A drone of about 23 kg lands on two splayed front legs and a rear one. This part crosses the pod under the battery floor and joins the front legs. From the pod's axis, y right and z up, in mm:

- Each leg is a flat plate, splayed 28° from upright. Its inner face passes through y 95.5, z -52.
- Three M4 screws hold each leg: one in the middle, 20 down the plate from that point, and two at ±43 along the pod, 10 down.
- The screws end in a tapped plate, 104 x 19 x 5, inside this part. It spans 5 to 24 down the leg and must go in from one end.
- Two pod frames stand 104 apart, each 4 thick, with mortises 12.3 x 6.3 at y ±68, z -69.
- The floor's underside is at z -63, 144 wide. The pod's belly can be cut away for this part between z -81 and -53.
- A 3 g landing pushes each foot up with 340 N, at y 185.
- 100 a year.

Between the frames' mortises the bridge is a beam in pure bending: 340 N on a lever of 185 - 68 = 117 mm, or 40 N m. There are only 18 mm of height under the floor, so the material belongs in the top and bottom faces.

I make it a closed box, sintered in PA12: 104 mm long, 16.8 mm high in the middle, with 2.2 mm faces and three cells between 3 mm ribs. The section modulus is about 3,150 mm³, which gives 13 MPa, well within what the nylon bears.

The ends lean at 28° and give each leg a flat seat. Behind a 4 mm end wall runs a slot, 5.3 mm wide and open at both ends, for the tapped plate. The screws then clamp the wall between the leg and the tapped plate, and no thread sits in nylon. The slot also lets the powder out.

Beside the floor the ends rise to z -54, for a taller seat. Four 12 x 6 mm tenons carry the load into the frames.

CAD program (build123d, mm):

```python
"""Leg bridge. A closed box under the floor from one front leg to the other, which takes their splay; each leg is clamped to its end wall. Drawn where it stands, with x aft from the pod's nose."""

import math
from build123d import *

FRAME_T = 4
FLOOR_Z = -63
BAY_HALF = 73
LEG_X, LEG_TOP, LEG_SPLAY = 641, (95.5, -52), 28  # LEG_TOP: y and z of the inner top edge
LEG_SCREWS = [(-43, -10), (0, -20), (43, -10)]
BRIDGE_LENGTH, BRIDGE_Z, TENON = 104, (-80, -54), (68, -69, 12, 6)  # tenon: y, z, width, height
BRIDGE_FLANGE, BRIDGE_RIB, BRIDGE_WALL, BRIDGE_CELLS = 2.2, 3, 4, 3
NUT_PLATE, NUT_PLATE_T = (5, 24), 5  # from and to, down the leg
DOWN = (Align.CENTER, Align.CENTER, Align.MAX)


def tan(degrees):
    return math.tan(math.radians(degrees))


def block(x0, x1, y0, y1, z0, z1):
    return Solid.make_box(abs(x1 - x0), abs(y1 - y0), abs(z1 - z0), Plane((min(x0, x1), min(y0, y1), min(z0, z1))))


def point(place, x=0, y=0, z=0):
    return (place * Pos(x, y, z)).position


LEG = Plane((LEG_X, *LEG_TOP), x_dir=(-1, 0, 0), z_dir=(0, 1, tan(LEG_SPLAY))).location  # the right one, in the pod's frame

(low, high), deck, pitch = BRIDGE_Z, FLOOR_Z - 0.2, (BRIDGE_LENGTH - BRIDGE_RIB) / BRIDGE_CELLS
face = lambda z: (LEG_TOP[0] + (LEG_TOP[1] - z) * tan(LEG_SPLAY), z)
behind = lambda down: (point(LEG, 0, -down, 1 - BRIDGE_WALL - NUT_PLATE_T).Y, point(LEG, 0, -down, 1 - BRIDGE_WALL - NUT_PLATE_T).Z)
with BuildPart() as bridge:
    with BuildSketch(Plane.YZ.offset(LEG_X)):
        Polygon((0, low), (face(low + 3)[0] - 5, low), face(low + 3), face(high), (face(high)[0] - 9, high), (BAY_HALF, deck), (0, deck), align=None)
    extrude(amount=BRIDGE_LENGTH / 2, both=True)
    with Locations((LEG_X, TENON[0], TENON[1])):
        Box(BRIDGE_LENGTH + 2 * FRAME_T, TENON[2], TENON[3])
    with BuildSketch(*(Plane.YZ.offset(LEG_X + pitch * (k - (BRIDGE_CELLS - 1) / 2)) for k in range(BRIDGE_CELLS))):
        Polygon((0, low + BRIDGE_FLANGE), (behind(NUT_PLATE[1])[0] - 4, low + BRIDGE_FLANGE), behind(NUT_PLATE[1] - 1), behind(NUT_PLATE[0] + 1), (BAY_HALF + 1, deck - BRIDGE_FLANGE), (0, deck - BRIDGE_FLANGE), align=None)
    extrude(amount=(pitch - BRIDGE_RIB) / 2, both=True, mode=Mode.SUBTRACT)
    add(LEG * block(-BRIDGE_LENGTH, BRIDGE_LENGTH, 0.15 - NUT_PLATE[0], -0.15 - NUT_PLATE[1], -BRIDGE_WALL, -BRIDGE_WALL - NUT_PLATE_T - 0.3), mode=Mode.SUBTRACT)
    with Locations(*(LEG * Pos(x, y) for x, y in LEG_SCREWS)):
        Cylinder(2.25, BRIDGE_WALL + 1, align=DOWN, mode=Mode.SUBTRACT)
    mirror(about=Plane.XZ)

result = bridge.part
```
